Needed: 600 a year of a fitting that joins a wooden desk flap to its pivot shaft, one at each end of the flap.

Datum is the shaft's axis. The shaft is 8 mm in diameter with a light knurl, and must turn with the flap against 3 N m. The flap is 25 mm thick, centred on the axis, and its solid wood starts 12 mm ahead of the axis and runs on for 258 mm. The end has a hardwood strip 20 mm deep with plywood behind it. A fixed panel stands 3.2 mm outside the flap's end, and brass guides on it leave only 0.92 mm. At the pivot, a steel plate stands 4.8 mm inside the end, and the 14 mm flange of the hinge barrel that it carries comes to 3.34 mm from the end; the fitting has to stay clear of them all. When someone leans on the flap, the shaft loads the fitting with up to about 630 N, square to the flap's face. Indoor use.

Leaning on the flap levers the fitting out of the wood, so it needs length more than thickness. It is a flat steel strip, 143 x 16 mm, let in flush with the flap's end. At 3.04 mm thick it leaves 1.76 mm to the steel plate inside, and 0.3 mm to the barrel's flange.

Four countersunk holes for 4 mm screws lie 30, 52, 102 and 124 mm from the shaft. Spread like this, the first screw takes about 560 N, still to be tested in the wood. The weakest section is at the second hole: (630 x 52 - 560 x 22) / 123 mm³ = 166 MPa, below the 235 MPa yield of S235.

The ends are round, with 4 mm of steel around the shaft hole. The outline is symmetrical, so one plate serves both ends of the flap. It is laser-cut and zinc-plated; the shaft hole is reamed to 8 mm and kept free of zinc, so that the knurl presses in tightly.

CAD program (FreeCAD, mm):

```python
"""Hinge plate."""

import FreeCAD as App
import Part
from FreeCAD import Vector

PLATE_L, PLATE_W, PLATE_T, PLATE_SCREWS = 135, 16, 3.04, (30, 52, 102, 124)
SHAFT_D = 8
CLEAR = {3: 3.4, 4: 4.5}
DOWN = Vector(0, 0, -1)


def plate_outline(play=0):
    """The hinge plate, or its mortise; the pivot is on the origin."""
    r = (PLATE_W + play) / 2
    end = PLATE_W / 2 - PLATE_L
    return Part.Face(Part.Wire([
        Part.LineSegment(Vector(end, -r, 0), Vector(0, -r, 0)).toShape(),
        Part.Arc(Vector(0, -r, 0), Vector(r, 0, 0), Vector(0, r, 0)).toShape(),
        Part.LineSegment(Vector(0, r, 0), Vector(end, r, 0)).toShape(),
        Part.Arc(Vector(end, r, 0), Vector(end - r, 0, 0), Vector(end, -r, 0)).toShape(),
    ]))


screw = 4
head_r = screw + 0.1

result = plate_outline().extrude(DOWN * PLATE_T)
result = result.cut(Part.makeCylinder(SHAFT_D / 2, PLATE_T + 2, Vector(0, 0, 1), DOWN))
for x in PLATE_SCREWS:
    result = result.cut(Part.makeCylinder(CLEAR[screw] / 2, PLATE_T + 2, Vector(-x, 0, 1), DOWN))
    # 90 degree countersink
    result = result.cut(Part.makeCone(head_r, 0, head_r, Vector(-x, 0, 0), DOWN))

Part.show(result)
```
